The part joins the piston of a toy's air cylinder to the eye that moves a leg or an arm.

- With the cylinder shut, the piston's front face is 15.4 mm from the base eye's centre, and the rod eye's neck face is 68 mm from it. The part must set this distance.
- Piston: plastic, with a blind hole 3.0 mm across and 5.3 mm deep.
- Rod eye: plastic, with a hole 3.0 mm across and 7.5 mm deep.
- Both are pressed on and stay on.
- Between them it slides through a rubber lip seal and a cap, which are made to suit its diameter, up to 5 mm. The seal is pushed on over the end.
- Bore 12 mm, pressure 2.5 bar, seal drag 4.5 N. Pushing gives up to 28 N; pulling must leave at least 18 N.
- Fully out, the cylinder is 128 mm between eyes.
- 100,000 a year.

Slenderness decides the material. If the whole 128 mm were a 4.5 mm acetal rod, it would buckle at about 33 N, hardly above the 28 N push. Stainless steel is some seventy times stiffer, does not rust, and drawn wire already has a smooth surface for the seal.

The diameter is 4.5 mm. It takes 15.9 mm² from the bore's 113 mm², so the pull is 97.2 x 0.25 - 4.5 = 19.8 N.

The shoulders are 52.6 mm apart, which is the distance from piston face to neck face. Beyond each is a spigot 5 mm long and 3.04 mm across, a 0.04 mm press in the 3.0 mm holes. Both ends are alike, so the rod cannot go in the wrong way round.

Cold forming makes the spigots from wire without cutting waste. Each shoulder has a 0.2 x 0.5 mm chamfer that leads the seal on without nicking its lip.

The model, in OpenSCAD:

```openscad
// Long rod.

$fn = 96;

rod = 4.5;
spigot = 3;
press = 0.04;
ram_floor = 9;
closed = 80;
piston_l = 6.4;
eye_neck = 12;
spigot_l = 5;
rod_chamfer = [0.2, 0.5];

// From shoulder to shoulder.
rod_length = closed - eye_neck - ram_floor - piston_l;

// About z, from the piston's shoulder; both spigots are pressed in, and a chamfer leads the rod seal on.
module rod_profile() {
    r = rod / 2;
    small = (spigot + press) / 2;
    end = [
        [0, spigot_l],
        [small - 0.2, spigot_l],
        [small, spigot_l - 0.4],
        [small, 0],
        [r - rod_chamfer[0], 0],
        [r, -rod_chamfer[1]]
    ];
    polygon(concat(
        [for (p = end) [p[0], -p[1]]],
        [for (i = [len(end) - 1 : -1 : 0]) [end[i][0], rod_length + end[i][1]]]
    ));
}

module long_rod() {
    rotate_extrude() rod_profile();
}

long_rod();
```
